Three ball bearings, each 12 x 28 x 8 mm and stacked on one axle, must run against the back of a toothed belt so that it cannot jump, and this axle has to let them be set closer or further when the belt is fitted. The belt is 25 mm wide and runs from 5 to 30 mm above a 15 mm aluminium plate, which has one M5 thread for holding the axle; a 15 mm washer goes under the screw's head. The bearings' inner rings are 17 mm across their faces, the rollers only touch the belt and carry little load, and 25 axles are made a year.

Setting the rollers needs a movement of a millimetre or two, and there is only one screw. So I put the screw hole 1.2 mm off the axle's centre. Turning the axle before tightening moves the rollers through 2.4 mm, with no slot or slide. A plain round foot would give no tool a hold, though: it lies under the 28 mm bearings, and the washer covers the shank's end. So the foot has a 3 mm hole straight across it, 2.75 mm above the plate, in which a 2.5 mm hex key turns the axle from the side and holds it while the screw is tightened. The key goes in 4.6 mm before it reaches the screw's hole. The cross hole lies square to the throw, so that at the middle setting one end of it faces away from the belt.

It is turned from stainless steel 303. A foot, 15 mm across and 5.5 mm high, lifts the bearings to the belt's level and touches only the inner rings. The three bearings then cover 5.5 to 29.5 mm.

The 12 mm shank is 23.5 mm long, give or take 0.1 mm, and the bearings stack to 24 mm, so the washer clamps the inner rings and not the end of the shank. Each bearing may be up to 0.12 mm narrower, but a stack of 24 - 3 x 0.12 = 23.64 mm still stands 0.04 mm above the longest shank. A shank of 23.8 mm would leave those rings loose by 0.16 mm. With the 5.5 mm hole off centre, the shank's thinnest wall is 6 - 1.2 - 2.75 = 2.05 mm, enough for so light a load. The key's hole leaves 2.75 - 1.5 = 1.25 mm of foot above and below it, and the hard inner ring bridges its 3 mm.

CAD program (CadQuery, mm):

```python
"""Idler eccentric."""

import cadquery as cq

CLEARANCE = {3: 3.4, 4: 4.5, 5: 5.5, 6: 6.6, 8: 9, 10: 11}
LEAD_IN = 0.5
IDLER_BORE = 12
IDLER_W = 8
IDLER_FOOT, IDLER_FOOT_L, IDLER_THROW = 15, 5.5, 1.2
IDLER_KEY_HOLE = 3  # across the foot, for a 2.5 mm hex key that turns and holds the axle

IDLER_H = IDLER_FOOT_L + 3 * IDLER_W - 0.5  # the shank is 23.5 +/- 0.1 long, as three narrow bearings may stack to only 23.64

eccentric = (
    cq.Workplane("XY")
    .circle(IDLER_FOOT / 2)
    .extrude(IDLER_FOOT_L)
    .faces(">Z")
    .workplane()
    .circle(IDLER_BORE / 2)
    .extrude(IDLER_H - IDLER_FOOT_L)
    .faces("<Z or >Z")
    .edges()
    .chamfer(LEAD_IN)
    .faces(">Z")
    .workplane()
    .center(IDLER_THROW, 0)
    .hole(CLEARANCE[5])
)

key_hole = (
    cq.Workplane("XZ", origin=(IDLER_THROW, 0, IDLER_FOOT_L / 2))
    .circle(IDLER_KEY_HOLE / 2)
    .extrude(IDLER_FOOT, both=True)  # right through, from outside the foot
)

result = eccentric.cut(key_hole)
```
